Between each piston of an axial piston pump and the hard, tilted plate that drives its stroke, a shoe must pass on the thrust while it slides at about 10 m/s. Taking the centre of the piston's 20.96 mm ball as datum, the plate lies 16 mm away, and a set plate with 30 mm holes holds the shoe down with 200 N, on a face 11.5 mm away; the ball swings by up to 16.6 degrees, must not pull out, and brings oil through a 3 mm hole. The piston is 27 mm in diameter and works at up to 343 bar, neighbouring shoes come as near as 35.6 mm from centre to centre, and everything runs in mineral oil at -20 to 95 °C; there are 18 in a pump, or 27,000 a year.

At full tilt the thrust is 573 mm² x 34.3 MPa / cos 16.6°, or 20.5 kN. Most of it must rest on oil. A pocket of 20 mm in the sole is fed through a 2 mm hole. With the pressure falling over the ring out to 33.4 mm, it lifts as if on π(16.7² - 10²) / (2 ln 1.67) = 548 mm², about 92% of the thrust. The ring bears the rest at some 3 MPa.

The flange is 34 mm wide, which leaves 1.6 mm between neighbours. It overlaps the set plate's holes, while the 25 mm body has room to wander in them.

The shoe is turned from CuAl10, ductile enough to form. Its socket starts open; the thin lip is then swaged over the ball to 4 mm past its centre, where the opening is 19.4 mm and the ball can't leave. An 8 mm recess over the ball keeps the oil holes joined as it swings.

CAD program (build123d, mm):

```python
"""Shoe."""

from collections import namedtuple
from math import radians, sqrt, tan
from build123d import *

BARREL_D = 204
LEAD_IN = 1.2
LEAD_ANGLE = 30
POINT, GUN_POINT = 0.5 / tan(radians(70)), 0.3  # length of a 140 degree drill's point and of a gun drill's, in diameters
PITCH_R = 52
BALL_D = 21
SHOE_D = 34
SOCKET_D = 25
SOLE = 16
SHOE_FLANGE = 4.5
SQUEEZED, GROOVE_WIDTH = 0.78, 1.35
OUT = (1, 0, 0)
STANDING = (Align.CENTER, Align.CENTER, Align.MIN)
SIDES = {"X": Plane.YZ, "Y": Plane.ZX, "Z": Plane.XY}
Turned = namedtuple("Turned", "outside inside grooves", defaults=((), ()))
Gland = namedtuple("Gland", "places way ring")  # an O-ring's groove in a face
Pocket = namedtuple("Pocket", "side floor corners tool island floor_r", defaults=(0, 0))
Facing = namedtuple("Facing", "side floor")
Spigot = namedtuple("Spigot", "side floor d")  # a face round a spigot on the shaft's axis
Kidneys = namedtuple("Kidneys", "side floor arcs width tool floor_r", defaults=(0,))  # slots along the pistons' circle


def mouth_d(d):
    return d + 2 * LEAD_IN * tan(radians(LEAD_ANGLE))


def gland_sizes(ring):
    """Inner and outer diameter and depth of a groove in a face."""
    return ring[0], ring[0] + 2 * GROOVE_WIDTH * ring[1], SQUEEZED * ring[1]


def on_ball(r, z):
    """A point of a turned outline, on a ball about the origin."""
    return 2 * sqrt(r * r - z * z), z


def land(d, start, end, edge=0.5):
    """A diameter with a chamfer at each end."""
    return [(d - 2 * edge, start), (d, start + edge), (d, end - edge), (d - 2 * edge, end)]


def plain(d, start, end):
    return [(d, start), (d, end)]


def facing(at, way):
    """A place with its z along way."""
    return Plane(origin=at, z_dir=way, x_dir=(-way[1] / way[0], 1, 0) if way[0] else OUT).location


def outline(corners):
    """Sketches a polygon with rounded corners."""
    with BuildSketch() as sketch:
        with BuildLine():
            Polyline([c[:2] for c in corners], close=True)
        make_face()
        for u, v, *radius in corners:
            if any(radius):
                fillet(sketch.vertices().sort_by_distance((u, v, 0))[0], radius[0])
    add(sketch.sketch)


def turn(shape):
    """Revolves a turned outline about z, less its grooves."""
    ends = [(0, shape.outside[0][1]), (0, shape.outside[-1][1])]
    runs = [[(d / 2, *rest) for d, *rest in run] for run in (shape.outside, shape.inside or ends)]
    with BuildSketch(Plane.XZ) as section:
        with BuildLine():
            for run in runs:
                for a, b in zip(run, run[1:]):
                    if len(b) == 3:
                        RadiusArc(a[:2], b[:2], -b[2])
                    else:
                        Line(a[:2], b)
            for end in (0, -1):
                Line(runs[0][end][:2], runs[1][end][:2])
        make_face()
        for d, start, end in shape.grooves:
            with Locations((d / 2, start)):
                Rectangle(d, end - start, align=Align.MIN, mode=Mode.SUBTRACT)
    revolve(section.sketch, Axis.Z)


def sketch_floor(cut):
    if isinstance(cut, Kidneys):
        for first, last in cut.arcs:
            with BuildLine(mode=Mode.PRIVATE) as path:
                CenterArc((0, 0), PITCH_R, first, last - first)
            SlotArc(path.wire(), cut.width)
    elif isinstance(cut, Spigot):
        Circle(BARREL_D)
        Circle(cut.d / 2, mode=Mode.SUBTRACT)
    else:
        outline(cut.corners)
        if cut.island:
            Circle(cut.island / 2, mode=Mode.SUBTRACT)


def recess(cut):
    """What is cut away above a floor."""
    plane = SIDES[cut.side[1]].offset(cut.floor)
    with BuildPart() as room:
        with BuildSketch(plane) as floor:
            sketch_floor(cut)
        extrude(floor.sketch, 200 if "+" in cut.side else -200)
        if getattr(cut, "floor_r", 0):
            fillet(room.faces().filter_by(plane).sort_by_distance(plane.origin)[0].edges(), cut.floor_r)
    return room.part


def machine(features):
    """Cuts a table of faces, pockets, glands and holes."""
    for cut in features.values():
        if isinstance(cut, Facing):
            split(bisect_by=SIDES[cut.side[1]].offset(cut.floor), keep=Keep.BOTTOM if "+" in cut.side else Keep.TOP)
        elif isinstance(cut, (Pocket, Spigot, Kidneys)):
            add(recess(cut), mode=Mode.SUBTRACT)
        elif isinstance(cut, Gland):
            inner, outer, depth = gland_sizes(cut.ring)
            with BuildSketch(*[facing(at, cut.way) for at in cut.places]) as mouth:
                Circle(outer / 2)
                Circle(inner / 2, mode=Mode.SUBTRACT)
            extrude(mouth.sketch, depth, mode=Mode.SUBTRACT)
        else:
            with Locations(*[facing(at, cut.way) for at in cut.places]):
                Cylinder(cut.d / 2, cut.depth, align=STANDING, mode=Mode.SUBTRACT)
                if cut.kind in ("drill", "gun", "tap"):
                    add(drill_shape(core_d(cut), core_depth(cut), GUN_POINT if cut.kind == "gun" else POINT), mode=Mode.SUBTRACT)
                elif cut.kind == "lead":
                    Cone(mouth_d(cut.d) / 2, cut.d / 2, cut.depth, align=STANDING, mode=Mode.SUBTRACT)


def drill_shape(d, depth, point):
    return Solid.make_cylinder(d / 2, depth) + Solid.make_cone(d / 2, 0, point * d, Plane.XY.offset(depth))


def core_d(hole):
    return round(hole.d - hole.pitch, 1)


def core_depth(hole):
    return hole.depth + 2 * hole.pitch


LIP = -4
SHOE_FOOT = [(SOCKET_D, SOLE - SHOE_FLANGE), *land(SHOE_D, SOLE - SHOE_FLANGE, SOLE, 0.3)]
SHOE_OIL_WAY = [(8, sqrt(BALL_D ** 2 - 8 ** 2) / 2, BALL_D / 2), (8, BALL_D / 2),
                *plain(2, BALL_D / 2, SOLE - 0.8), *plain(20, SOLE - 0.8, SOLE)]
SHOE = Turned([(22.8, LIP), (SOCKET_D, 0), *SHOE_FOOT], [on_ball(BALL_D / 2, LIP), *SHOE_OIL_WAY])
shape = SHOE
features = {}

with BuildPart() as piece:
    turn(shape)
    machine(features)

result = piece.part
```
